- Joins the interchangeable nosepieces of a hand rivet tool to its aluminium body, and houses the moving jaw case.
- Datum: the body's front face, on the axis.
- The body has an M20 x 1 thread, 9.5 mm deep.
- The jaw case is 15.8 mm in diameter. Its front face moves from 18 to 25 mm ahead of the datum and must be stopped there.
- Nosepieces seat 30.5 mm ahead. They have an M8 x 0.75 thread from 1.3 to 5.3 mm behind the seat, and a flat seating face of 11.1 mm outside diameter. A 7 x 1.5 mm O-ring lies under the head and should be lightly squeezed.
- The rivet pushes the nosepiece back with up to 6.5 kN.
- Service staff must be able to remove it with a common spanner.
- Rain and grit. Yearly need: 20,000.

The push should reach the body through faces, not threads. The sleeve therefore has a shoulder 23.5 mm across that seats on the body around the M20 thread: about 120 mm², 54 MPa on the aluminium.

Turning it from 24 mm hexagon bar gives that shoulder and the spanner faces together. Ahead of the hexagon it reduces to 22 mm, with a knurled band.

The 16 mm bore guides the case with 0.2 mm of play and ends in a 5.5 mm front wall, which is the stop. The wall carries the nosepiece's thread and a recess 10.2 mm wide and 1.3 mm deep, which squeezes the ring by 0.2 mm. Only a narrow ring from 10.2 to 11.1 mm is left to seat the nosepiece. It has 15 mm², so 6.5 kN gives about 430 MPa. That is why the C45 steel is hardened and tempered. Phosphate holds oil against rust.

The part in FreeCAD (millimetres):

```python
"""Nose sleeve."""

import math

import FreeCAD as App
import Part
from FreeCAD import Vector


def slope(angle):
    return math.tan(math.radians(angle))


NOSE_THREAD = 8
RING_GAP = 1.3
RING_SEAT = 10.2
SLEEVE_D = 22
SLEEVE_LENGTH = 30.5
SLEEVE_HEX = 24
SLEEVE_KNURL = (-26.5, -11.5)
SLEEVE_THREAD, SLEEVE_SHANK, SLEEVE_BORE, SLEEVE_WALL = 20, 8, 16, 5.5
SLEEVE_TIP_D, SLEEVE_TIP, SLEEVE_CONE_D, HEX_CORNERS, HEX_CHAMFERS = 14.6, 1.5, 17, 28, (-10.5, -5, -1.7)
KNURL_HELIX = 33
KNURL_DEPTH = 0.25
SLEEVE_DIAMONDS = 40
SLEEVE_FLOOR = SLEEVE_WALL - SLEEVE_LENGTH
RELIEF = 2
RELIEF_DEPTH = 0.75


def prism_face(points):
    return Part.Face(Part.makePolygon(points + points[:1]))


def spun(profile):
    """A turned shape about X from (x, diameter) pairs, inside then outside."""
    face = prism_face([Vector(x, d / 2, 0) for x, d in profile])
    return face.revolve(Vector(0, 0, 0), Vector(1, 0, 0), 360)


def sleeve_nose():
    step = SLEEVE_TIP - SLEEVE_LENGTH
    return [(-SLEEVE_LENGTH, SLEEVE_TIP_D - 0.8), (0.4 - SLEEVE_LENGTH, SLEEVE_TIP_D), (step, SLEEVE_TIP_D), (step, SLEEVE_CONE_D), (SLEEVE_KNURL[0], SLEEVE_D),
            (HEX_CHAMFERS[0], SLEEVE_D), (HEX_CHAMFERS[1], HEX_CORNERS)]


def sleeve_shank():
    neck = SLEEVE_THREAD - 2 * RELIEF_DEPTH
    return [(SLEEVE_SHANK, neck), (SLEEVE_SHANK - RELIEF_DEPTH, SLEEVE_THREAD), (RELIEF, SLEEVE_THREAD), (RELIEF, neck), (0, neck), (0, SLEEVE_HEX - 0.5), (HEX_CHAMFERS[2], HEX_CORNERS)]


def pyramid(base, apex):
    """A solid pyramid from its base corners and its apex."""
    sides = [[b, a, apex] for a, b in zip(base, base[1:] + base[:1])]
    return Part.Solid(Part.Shell([prism_face(points) for points in [base] + sides]))


def knurl(d, start, end, count):
    """The hollows of a diamond knurl about X, so many to a ring."""
    wide = math.pi * d / count
    step = wide / 2 / slope(KNURL_HELIX)
    x, y, top = 0.9 * step, 0.9 * wide / 2, d / 2 + 0.02
    hollow = pyramid([Vector(x, 0, top), Vector(0, y, top), Vector(-x, 0, top), Vector(0, -y, top)], Vector(0, 0, d / 2 - KNURL_DEPTH))
    return [
        hollow.rotated(Vector(0, 0, 0), Vector(1, 0, 0), 360 * (k + row % 2 / 2) / count).translated(Vector(start + row * step, 0, 0))
        for row in range(1, int((end - start) / step))
        for k in range(count)
    ]


seat = RING_GAP - SLEEVE_LENGTH
bore = [(SLEEVE_SHANK, SLEEVE_BORE), (SLEEVE_FLOOR, SLEEVE_BORE), (SLEEVE_FLOOR, NOSE_THREAD), (seat, NOSE_THREAD), (seat, RING_SEAT), (-SLEEVE_LENGTH, RING_SEAT)]
corner = SLEEVE_HEX / 2 / math.cos(math.radians(30))
hexagon = prism_face([
    Vector(-SLEEVE_LENGTH - 1, corner * math.cos(math.radians(a)), corner * math.sin(math.radians(a)))
    for a in range(0, 360, 60)
])
sleeve = hexagon.extrude(Vector(2 * (SLEEVE_LENGTH + 1), 0, 0)).common(spun(bore + sleeve_nose() + sleeve_shank()[::-1]))

result = sleeve.cut(knurl(SLEEVE_D, *SLEEVE_KNURL, SLEEVE_DIAMONDS))
Part.show(result)
```
